The floor stand under our target airplane has three legs that unbolt for transport. Low down, a horizontal tie holds each leg against spreading. You are designing the piece that links tie and leg. One sits on each side, so six per stand and 6,000 a year.

Datum is the axis of the M8 bolt, which passes crosswise through the middle of the leg. Leg and tie are both 40 mm square steel tube with a 2.4 mm wall, and their sides are flush. The leg leans 36 degrees from upright. The tie comes in level with the bolt, and its end is cut to the leg's slope, 25 mm from the datum at mid-height. The piece stays on the tie when the leg is taken away.

If the whole 64 kg rocks onto one leg, each piece is pulled with about 430 N. Workshop floor, some knocks.

Tie and leg are flush, so a flat strip along their sides does the job with no bend. It is laser-cut from 4 mm S355, tumbled, welded to the tie and painted.

The strip is 26 mm wide. That leaves 7 mm of the 40 mm tie free above and below, room for a weld along both edges. It reaches 56 mm from its square end to the bolt, so about 31 mm lies on the tie at mid-height, and at least 21 mm at the edge where the sloping cut comes closest. The outer end is rounded about the hole with 13 mm radius.

The hole is 9 mm, so the M8 bolt still goes through both strips and the leg when the welds have pulled a little. Strength is no issue: 430 / ((26 - 9) x 4) = 6 MPa. The two strips of a pair form a fork that the leg slides into from outside. Welded flat against the tie, they would leave it no play: the fork would be 40 mm wide, and so is the leg. The tube may be 0.5 mm oversize, and paint on the four faces adds about 0.25 mm, so a leg could be 0.75 mm too wide to go in. The strips are therefore welded 41 mm apart, on a spacer that stays in until the welds are cold. That leaves the widest leg 0.25 mm of play, and holds each strip about 0.5 mm off the tie, which the welds along the edges bridge. The bolt's lock nut is run up only until it touches. The two lugs that hold the leg's top also stand 40 mm apart, so their designer is asked to set them at 41 mm too.

CAD program (CadQuery, mm):

```python
"""Stand clasp. The origin is the middle of its square end, on the face toward the tie; the bolt's axis is at y = 56. The two of a pair are welded to the tie 41 mm apart."""

import cadquery as cq

CLEAR = {2: 2.4, 3: 3.4, 4: 4.5, 5: 5.5, 6: 6.6, 8: 9}  # clearance holes, ISO 273
STAND_PLATE = 4
STAND_BOLT, STAND_LUG, STAND_LUG_REACH = 8, 26, 56  # bolt; width; from the square end to the bolt


def make_stand_lug(reach):
    """A tab that stands on y = 0, with its hole at y = reach."""
    return (
        cq.Workplane("XY")
        .moveTo(-STAND_LUG / 2, 0)
        .lineTo(STAND_LUG / 2, 0)
        .lineTo(STAND_LUG / 2, reach)
        .threePointArc((0, reach + STAND_LUG / 2), (-STAND_LUG / 2, reach))
        .close()
        .moveTo(0, reach)
        .circle(CLEAR[STAND_BOLT] / 2)
        .extrude(STAND_PLATE)
    )


stand_clasp = make_stand_lug(STAND_LUG_REACH)

result = stand_clasp
```
